- The outward half of a robot waitress's right arm, bent at the elbow, from shoulder to fingertips.
- Datum: elbow centre; the robot faces -y. The inward half meets it in the plane x = 0. An ABS strip 10 mm wide lies inside, across the joint, as far as y -255; both halves are cemented to it, and its pads hold the shell on the tube.
- Inside: a 22 mm steel tube comes down from z 316, turns at the elbow on a radius of 42 mm and runs forward, rising 14°, to y -304. It carries all the load. A 4 mm cable lies 14 mm outboard of x = 0.
- The cable leaves outward at y -308, z 79, and its plug of under 12 mm must pass there.
- Beyond y -265 the tray rack's side stands 34 mm outboard of x = 0. From y -283 on, the rack's rail lies over the hand at z 97.
- Guests touch it; it is wiped daily and painted with the other half.
- One per robot, 200 robots a year.

Since the tube carries the load, this half only has to look like an arm and survive being touched. Vacuum-formed ABS, 3.3 mm thick, does that without a costly mould.

The joint plane runs through the arm's own middle, so the sheet lifts off sideways. All flanks have about 3° of draft for this. The upper arm narrows from 104 mm at the shoulder to 66 at the elbow. There a barrel of 84 mm marks the joint over the tube's bend; its outer edge is rounded by 14 mm.

The forearm flattens toward the hand. Past y -265 it stays within about 26 mm of the joint plane and below z 90, clear of the rack. The fingertips are cut off steeply and rounded by 6.6 mm, so no thin point has to be formed. One 12 mm hole at the wrist lets the cable's plug through.

The model, in FreeCAD:

```python
"""Right arm outer."""

import math

import FreeCAD as App
import Part
from FreeCAD import Vector

WALL = 3.3
DRAFT = 3
SEAM = 0.085  # half of the cemented joint between two formed halves; it is filled and sanded before the shell is painted
UPPER_ARM_ROWS = [(10, 33, -27, 38, 2, 2), (50, 35, -28, 40, 2, 2), (150, 42, -35, 43, 2, 2), (250, 49, -41, 45, 2, 2), (310, 52, -44, 46, 2, 2), (332, 48, -41, 43, 2, 2),
                  (348, 39, -34, 35, 2, 2), (359, 25, -22, 22, 2, 2), (364, 12, -11, 11, 2, 2), (365, 6, -6, 6, 2, 2)]
FOREARM_ROWS = [(8, 34, -29, 35, 2.4, 2.4, 0), (70, 35, -30, 34, 2.5, 2.5, -8), (150, 34, -32, 31, 2.8, 2.8, -28), (230, 30, -35, 27, 3.2, 3.2, -51), (290, 24, -37, 24, 3.6, 3.6, -65),
                (345, 16, -38, 22, 4, 4, -73), (370, 14, -38, 21, 4, 4, -75), (378, 12, -35, 18, 4, 4, -75)]
ELBOW_R, ELBOW_OUT, ELBOW_EDGE, ELBOW_BLEND = 42, 47, 14, 2
ARM_EDGE, FINGER_EDGE = 6, 6.6
WRIST_LEAD, WRIST_HOLE = (-308, 79), 12  # y and height above the elbow where the cable leaves the hand; the hole passes its plug


def running(gaps):
    """The running total of the gaps, from 0."""
    run = [0]
    for gap in gaps:
        run.append(run[-1] + gap)
    return run


def span(run, s):
    """The index of the gap that holds the distance s."""
    return min(sum(r <= s for r in run), len(run) - 1) - 1


def stations(rows, step):
    """Rows at even steps, on curves that pass through the given ones and never overshoot them."""
    gaps = [math.hypot(b[0] - a[0], max(abs(v - u) for u, v in zip(a[1:], b[1:]))) for a, b in zip(rows, rows[1:])]
    rates = [[(v - u) / h for u, v in zip(a, b)] for a, b, h in zip(rows, rows[1:], gaps)]
    slopes = [rates[0], *([2 * p * q / (p + q) if p * q > 0 else 0 for p, q in zip(a, b)] for a, b in zip(rates, rates[1:])), rates[-1]]
    run, count, out = running(gaps), round(sum(gaps) / step), []
    for i in range(count + 1):
        s = run[-1] * i / count
        k = span(run, s)
        t, h = (s - run[k]) / gaps[k], gaps[k]
        out.append([(1 + 2 * t) * (1 - t) ** 2 * a + t * (1 - t) ** 2 * h * p + t * t * (3 - 2 * t) * b + t * t * (t - 1) * h * q for a, b, p, q in zip(rows[k], rows[k + 1], slopes[k], slopes[k + 1])])
    return out


def arch(row, count):
    """Evenly spaced points of half a section, from +x over its crown to -x; the flanks lean in by the draft."""
    half, depth, fullness, middle = row[1], row[3], row[5], sum(row[6:])
    lean = math.tan(math.radians(DRAFT)) * abs(depth)
    turns = [k * math.pi / 400 for k in range(401)]
    rise = [math.sin(t) ** (2 / fullness) if 0 < k < 400 else 0 for k, t in enumerate(turns)]
    fine = [(middle + (half - lean * r) * math.copysign(abs(math.cos(t)) ** (2 / fullness), math.cos(t)), depth * r) for t, r in zip(turns, rise)]
    run = running([math.dist(a, b) for a, b in zip(fine, fine[1:])])
    points = []
    for k in range(count + 1):
        s = run[-1] * k / count
        i = span(run, s)
        t = (s - run[i]) / (run[i + 1] - run[i])
        x, y = (a + (b - a) * t for a, b in zip(fine[i], fine[i + 1]))
        points.append(Vector(x, y, row[0]))
    return points


def skin(rows, step, count, inset=0):
    """Rings of points over the outer side of a shell, an inset under its surface. The last end is closed."""
    grid = [arch(row, count) for row in stations(rows, step)]
    rings, last = [], len(grid) - 1
    for i, ring in enumerate(grid):
        rings.append([])
        for k, p in enumerate(ring):
            across = ring[min(k + 1, count)] - ring[max(k - 1, 0)]
            along = grid[min(i + 1, last)][k] - grid[max(i - 1, 0)][k]
            q = p - across.cross(along).normalize() * inset
            if i == last:
                q = Vector(q.x, q.y, p.z - inset)
            elif i == 0:
                q = q + along * ((p.z - q.z) / along.z)
            rings[-1].append(Vector(q.x, q.y if 0 < k < count else SEAM, q.z))
    return rings


def curve(ring):
    spline = Part.BSplineCurve()
    spline.interpolate(Points=ring, Parameters=[float(k) for k in range(len(ring))])
    return spline.toShape()


def filled(rings, past):
    """The solid under a skin, carried on past the seam with its draft."""
    on, out = Vector(0, -past, 0), Vector(past * math.tan(math.radians(DRAFT)), 0, 0)
    wires = []
    for r in rings:
        corners = [r[-1], r[-1] + on - out, r[0] + on + out, r[0]]
        lines = [Part.LineSegment(a, b).toShape() for a, b in zip(corners, corners[1:])]
        wires.append(Part.Wire([curve(r), *lines]))
    return Part.makeLoft(wires, True, False, False, 8)


def arm_body(inset=0):
    """The left arm's outer half about the elbow, or the room in it, carried on past the seam."""
    deep, past = ELBOW_OUT - inset, 8 + inset
    elbow = Part.makeCone(ELBOW_R - inset + 0.05 * (past + 2), ELBOW_R - inset - 0.05 * deep, deep + past + 2, Vector(-past - 2, 0, 0), Vector(1, 0, 0))
    elbow = elbow.makeFillet(ELBOW_EDGE - inset, [max(elbow.Edges, key=lambda e: e.CenterOfMass.x)])

    upper_arm = filled(skin(UPPER_ARM_ROWS, 12, 10, inset), past)
    upper_arm.Placement = App.Placement(Vector(0, 0, 0), App.Rotation(Vector(0, -1, 0), Vector(1, 0, 0), Vector(0, 0, 1)))
    forearm = filled(skin(FOREARM_ROWS, 14, 14, inset), past + 1)
    forearm.Placement = App.Placement(Vector(0, 0, 0), App.Rotation(Vector(0, 0, -1), Vector(1, 0, 0), Vector(0, -1, 0)))
    arm = elbow.fuse(upper_arm).fuse(forearm).removeSplitter()

    # finger tips
    beyond = Part.makeBox(200, 100, 400, Vector(-100, -100, -200))
    beyond = beyond.rotated(Vector(0, 0, 0), Vector(0, 0, 1), DRAFT).translated(Vector(0, inset + 1 - FOREARM_ROWS[-1][0], 0))
    arm = arm.cut(beyond)
    tip = min(arm.Faces, key=lambda f: f.CenterOfMass.y)
    return arm.makeFillet(ARM_EDGE - inset if inset else FINGER_EDGE, [max(tip.Edges, key=lambda e: e.Length)])


def outside(x):
    """The room on the outer side of a plane across x."""
    return Part.makeBox(100, 1000, 1000, Vector(x, -500, -500))


def arm_half():
    arm = arm_body().common(outside(-2))
    # where the upper arm, the forearm and the elbow meet
    blends = [e for e in arm.Edges if isinstance(e.Curve, Part.BSplineCurve)
              and max(abs(e.CenterOfMass.y), abs(e.CenterOfMass.z)) < ELBOW_R + 8 and e.BoundBox.XLength > 3]
    arm = arm.makeFillet(ELBOW_BLEND, blends)
    wrist_hole = Part.makeCylinder(WRIST_HOLE / 2, 27, Vector(35, *WRIST_LEAD), Vector(-1, 0, 0))
    arm = arm.cut([arm_body(WALL), wrist_hole])
    return arm.common(outside(SEAM))


result = arm_half().mirror(Vector(0, 0, 0), Vector(1, 0, 0))
Part.show(result)
```
